This part keeps rain out between a lamp's glass and its cast body (IP44), and keeps the glass's edge off the metal.

Heights are from the body's flat seat. The glass is 86 × 60 × 3 mm with 5 mm corners; once clamped, its rear face stands at 1.5 mm and its front face at 4.5 mm. A metal frame presses on the front through its own pad.

Ribs on the seat enclose a space of 89 × 63 mm. A reflector's flange, 82 × 56 mm, lies flush in a recess of 82.4 × 56.4 mm and must be held down too. The reflector's mouth, 77 × 51 mm, must stay uncovered.

The metal reaches about 70 °C in summer, and the lamp lives outdoors for years. We build 100,000 lamps a year, with one seal in each.

Heat, weather and years of steady squeeze call for silicone, compression moulded, with the flash kept to the inner and outer edges, off the sealing faces.

The section is an L. Its flat band reaches 3 mm under the glass and is 2 mm thick; clamped to 1.5 mm, it is squeezed by 25%. The band's opening is 80 × 54 mm, which clears the reflector's mouth by 1.5 mm a side before clamping. Along the sides, its inner 1 mm presses on the reflector's flange, and the part outside the recess seals on the casting.

Clamped, the seal still leaves the mouth uncovered. Rubber keeps its volume, so the squeeze displaces 3 × 0.5 = 1.5 mm² of the band's section; even if all of that goes inward, the 1.5 mm high edge moves in by 1.5 / 1.5 = 1 mm on average, and 0.5 mm stays clear. A 4 mm band clears the mouth by only 0.5 mm before clamping and displaces 2 mm²; if half of that goes inward, its edge moves in by 1 / 1.5 = 0.67 mm on average and covers the mouth's border by about 0.2 mm.

The upright rim is 1.1 mm wide at its foot and keeps the glass from touching the ribs. It ends 4 mm above the seat, 0.5 mm below the glass's front face, so the frame's pressure goes through the glass and not the rim. Outside, the seal is 88.4 × 62.4 mm, with 0.3 mm play to the ribs.

The part in OpenSCAD (millimetres):

```openscad
// Glass seal.

$fn = 96;

GLASS_W = 86;
GLASS_H = 60;
GLASS_R = 5;
// squeezed to 1.5; its rim keeps the glass off the metal
SEAL_BAND = 3;
SEAL_T = 2;
SEAL_RIM = 1.2;
SEAL_H = 4;

eps = 0.01;

// A rounded rectangle that narrows by its draft from z0 to z1.
module slab(w, h, r, z0, z1, draft = 0) {
    depth = abs(z1 - z0);
    translate([0, 0, z0])
        rotate([z1 < z0 ? 180 : 0, 0, 0])
            hull()
                for (x = [-1, 1], y = [-1, 1])
                    translate([x * (w / 2 - r), y * (h / 2 - r), 0])
                        cylinder(h = depth, r1 = r, r2 = r - depth * tan(draft));
}

difference() {
    slab(GLASS_W + 2 * SEAL_RIM, GLASS_H + 2 * SEAL_RIM, GLASS_R + SEAL_RIM, 0, SEAL_H, 1);
    slab(GLASS_W + 0.2, GLASS_H + 0.2, GLASS_R, SEAL_H + eps, SEAL_T, 1);
    slab(GLASS_W - 2 * SEAL_BAND, GLASS_H - 2 * SEAL_BAND, GLASS_R - 2, -eps, SEAL_H + eps);
}
```
